- Joins the wound stator of a wheel motor to its standing steel axle.
- Datum: the axle's shoulder, 21 mm in diameter, with z toward the axle's tip.
- Axle seat: 18.05 mm, knurled, from z 0 to 14.
- Stator: bore 56 mm, laminations from z -4 to 16. It is pushed on from the shoulder's side and needs an end stop at z 16.
- Room: past the laminations the coil ends leave a circle of 66 mm free, and the turning shell begins at z 25.
- Torque: 12 N m at peak, in both directions.
- The motor may run 80 K above ambient, and its heat leaves through this part and the axle.
- Four are needed a year.

Torque and heat take the same way here, from the laminations to the axle. Aluminium 6061-T6 conducts well and is light. Both fits are presses: the bore is 18 mm on the 18.05 mm seat, and the rim is 56.05 mm in the 56 mm stator.

The peak of 12 N m puts 1.7 MPa of shear on the 14 mm long seat. Warmed by 80 K, the aluminium bore opens about 0.016 mm more than the steel, so 0.034 mm of press remains and the axle's knurl still bites. The rim is knurled too.

A 60 mm flange, 2 mm thick, stops the laminations and passes inside the coil ends. A 46 mm recess, 4 mm deep, ends the bore level with the seat. The piece is round throughout, so it is turned, with rim and bore in one chucking to keep the air gap even.

CAD program (FreeCAD, mm):

```python
"""Stator carrier. Pressed on the axle; its knurled rim carries the laminations.

The axle's shoulder, from which the brief counts, lies at z = 21 here; z points to the axle's tip.
"""

import FreeCAD as App
import Part
from FreeCAD import Vector

PRESS = 0.05
STATOR_BORE = 56
STACK_Z = (17, 37)
SEAT_D = 18
SEAT_Z = (21, 35)
CARRIER_FLANGE_D, CARRIER_TOP, CARRIER_RECESS = 60, 39, 46


def turned(profile):
    """A profile of (diameter, z) revolved about z."""
    points = [Vector(d / 2, 0, z) for d, z in profile]
    face = Part.Face(Part.makePolygon(points + points[:1]))
    return face.revolve(Vector(0, 0, 0), Vector(0, 0, 1), 360)


LEAD_IN = 0.5
CARRIER_OUTSIDE = [(STATOR_BORE + PRESS - 2 * LEAD_IN, SEAT_Z[0]), (STATOR_BORE + PRESS, SEAT_Z[0] + LEAD_IN), (STATOR_BORE + PRESS, STACK_Z[1]), (CARRIER_FLANGE_D, STACK_Z[1]), (CARRIER_FLANGE_D, CARRIER_TOP)]
CARRIER_BORE = [(SEAT_D + 2 * LEAD_IN, SEAT_Z[0]), (SEAT_D, SEAT_Z[0] + LEAD_IN), (SEAT_D, SEAT_Z[1])]
CARRIER_DISH = [(CARRIER_RECESS, CARRIER_TOP), (CARRIER_RECESS, SEAT_Z[1])]

carrier = turned([*CARRIER_OUTSIDE, *CARRIER_DISH, *reversed(CARRIER_BORE)])

result = carrier
Part.show(result)
```
